- Guides a trolley of about 70 kg along a fixed round bar, so that it always docks in the same place. The trolley stands on its own casters.
- The bar is 22.2 mm in diameter and horizontal. The trolley's floor plate is 25.4 mm above its axis.
- The floor plate has slots for four M6 screws on 38 mm across the bar by 70 mm along it. A central slot passes an M8 hand screw that clamps the bar.
- The block's front end meets a 41.3 mm collar on the bar.
- The side towards the machine carries a 6.4 mm thick steel sensor flag, on two M6 screws 18 and 38 mm ahead of the block's middle, 12 mm below the bar's axis.
- Rolled by hand a few times a day. 60 a year.

The casters carry the weight, so the block only steers and stops the trolley. Square aluminium bar, 50.8 mm, puts the bore's axis at the required 25.4 mm when the block is bolted up against the floor. It needs sawing to length, then drilling and tapping in a jig.

The bore is 22.5 mm, which gives about 0.3 mm of play on the bar. Over the 100 mm length, that lets the trolley turn by less than 0.2 degrees, and the clamp screw takes up the play once docked. The square end covers the whole collar.

The M8 hole runs from the top into the bore, through 14 mm of metal, enough thread for a screw worked every day. The top M6 threads stand beside the bore. The flag's holes lie partly level with it, so their threads stop at 12 mm, short of breaking through.

The part in build123d (millimetres):

```python
"""Dock block."""

from build123d import *

UP = (0, 0, 1)
LEFT = (-1, 0, 0)
RIGHT = (1, 0, 0)
FRONT = (0, -1, 0)
BOTH = (-1, 1)
CUT = Mode.SUBTRACT
G_EIGHTH, G_HALF = 9.728, 20.955  # ISO 228 pipe threads
PITCH = {3: 0.5, 4: 0.7, 5: 0.8, 6: 1, 8: 1.25, 10: 1.5, 12: 1.75, 16: 2, 20: 1.5, G_EIGHTH: 0.907, G_HALF: 1.814}
DOCK_BLOCK = (50.8, 100, 50.8)
DOCK_HOLES = (38, 70)
FLAG_SCREWS = [(x, -12) for x in (18, 38)]


def grid(a, b, x=0, y=0):
    """The corners of a rectangle a by b about (x, y); two points if a or b is 0."""
    return sorted({(x + i * a / 2, y + j * b / 2) for i in BOTH for j in BOTH})


def seat(at, way=UP):
    """A place whose z points along way; on an upright face its y points up."""
    return Location(Plane(at, x_dir=RIGHT if way[2] else Vector(UP).cross(Vector(way)), z_dir=way))


def level(z):
    return Pos(0, 0, z)


def on(face, spots, z=0):
    return [face * Pos(x, y, z) for x, y in spots]


def block(x, y, z, mode=Mode.ADD, r=0):
    """A box; each size is (from, to) or a width about 0. r rounds its upright edges."""
    (x0, x1), (y0, y1), (z0, z1) = (sorted(v) if isinstance(v, tuple) else (-v / 2, v / 2) for v in (x, y, z))
    with BuildSketch(Plane(((x0 + x1) / 2, (y0 + y1) / 2, z0))) as plan:
        RectangleRounded(x1 - x0, y1 - y0, r) if r else Rectangle(x1 - x0, y1 - y0)
    extrude(plan.sketch, z1 - z0, mode=mode)


def boss(face, d, length, spots=((0, 0),), mode=Mode.ADD):
    with BuildSketch(Plane(face)) as plan:
        with Locations(*spots):
            Circle(d / 2)
    extrude(plan.sketch, length, mode=mode)


def drill(face, d, depth, spots=((0, 0),)):
    boss(face, d, -depth, spots, CUT)


def tap(face, m, depth, spots=((0, 0),)):
    """Blind threads: the core hole runs three pitches deeper and ends in the drill's point."""
    core, bottom = round(m - PITCH[m] + 0.01, 1) / 2, depth + 3 * PITCH[m]
    hole = turned([(0, 0), (m / 2, 0), (m / 2, -depth), (core, -depth), (core, -bottom), (0, -bottom - 0.6 * core)])
    with Locations(*on(face, spots)):
        add(hole, mode=CUT)


def turned(profile):
    with BuildPart() as part:
        with BuildSketch(Plane.XZ):
            Polygon(*profile, align=None)
        revolve(axis=Axis.Z)
    return part.part


FLAG_SEAT = seat((-DOCK_BLOCK[0] / 2, 0, 0), LEFT)

w, length, h = DOCK_BLOCK
with BuildPart() as part:
    block(w, length, h)
    drill(seat((0, -length / 2, 0), FRONT), 22.5, length)
    tap(level(h / 2), 6, 14, grid(*DOCK_HOLES))
    drill(level(h / 2), 8, h / 2)
    tap(FLAG_SEAT, 6, 12, FLAG_SCREWS)

result = part.part
```
